Design the upright that carries one end of a wind generator above its base plate. Two are used per machine, so 6,000 a year. Heights are from the underside of the base, widths from the centre line.

- The base's top is at 6 mm. It is 195 mm wide, and the upright is joined to it for good.
- The generator's flat end face bears on the upright. Its shaft axis is at 130 mm.
- Two M6 screws enter that face 60.8 mm either side, at a height of 69.2 mm, 86 mm from the shaft axis. Their washers are 12 mm across.
- A hub 72 mm across stands 12 mm out of the face round the shaft and must stay clear.

Each upright takes half of 50 N m about the shaft and half of a 300 N thrust along it. The machine stands in the open, in rain.

A flat plate does this job: 6 mm mild steel S235, laser cut, welded to the base and then powder coated.

Each screw hole is 6.6 mm, the normal clearance for M6, in an ear of 16 mm radius. That leaves 12.7 mm of steel round the hole and a full seat for the washer.

Between the ears the top edge is a saddle of 70 mm radius about the shaft axis. Since 86 - 16 = 70, the saddle runs smoothly into both ears, and it clears the 36 mm hub radius by 34 mm.

The sides lean out by 14 degrees, so the foot is 186 mm wide and still fits on the 195 mm base. Half the thrust, 150 N at 63 mm above the base, bends the foot by 9.5 N m. Over 186 x 6 mm that is 8.5 MPa.

The model, in FreeCAD:

```python
"""Cheek. Lies flat, its y the height above the floor. The saddle runs round the shaft and touches both ears."""

import math
import FreeCAD as App
import Part
from FreeCAD import Vector

AXIS_Z = 130  # shaft centre above the floor
BOSS_CIRCLE = 172
FOOT_ANGLES = (45, 135)  # the two screws round the shaft, clockwise from +x
CLEAR_D = 6.6
PLATE_T = 6
EAR_R, CHEEK_LEAN = 16, 14
BOLT_X = BOSS_CIRCLE / 2 * math.cos(math.radians(FOOT_ANGLES[0]))
BOLT_Z = AXIS_Z - BOSS_CIRCLE / 2 * math.sin(math.radians(FOOT_ANGLES[0]))


def tan(degrees):
    return math.tan(math.radians(degrees))


def polar(r, degrees):
    return Vector(r * math.cos(math.radians(degrees)), r * math.sin(math.radians(degrees)), 0)


def opposite(p):
    return Vector(-p.x, p.y, p.z)


hole, saddle_r = Vector(BOLT_X, BOLT_Z, 0), BOSS_CIRCLE / 2 - EAR_R
shoulder = hole + polar(EAR_R, CHEEK_LEAN)
foot = Vector(shoulder.x + (shoulder.y - PLATE_T) * tan(CHEEK_LEAN), PLATE_T, 0)
saddle = Vector(0, AXIS_Z, 0) + polar(saddle_r, -FOOT_ANGLES[0])
ear_top = hole + polar(EAR_R, (CHEEK_LEAN + 180 - FOOT_ANGLES[0]) / 2)  # halfway round the ear

outline = Part.Wire([
    Part.LineSegment(opposite(foot), foot).toShape(),
    Part.LineSegment(foot, shoulder).toShape(),
    Part.Arc(shoulder, ear_top, saddle).toShape(),
    Part.Arc(saddle, Vector(0, AXIS_Z - saddle_r, 0), opposite(saddle)).toShape(),
    Part.Arc(opposite(saddle), opposite(ear_top), opposite(shoulder)).toShape(),
    Part.LineSegment(opposite(shoulder), opposite(foot)).toShape(),
])
cheek = Part.Face(outline).extrude(Vector(0, 0, PLATE_T))
for centre in (opposite(hole), hole):
    cheek = cheek.cut(Part.makeCylinder(CLEAR_D / 2, PLATE_T + 2, centre - Vector(0, 0, 1)))

result = cheek
Part.show(result)
```
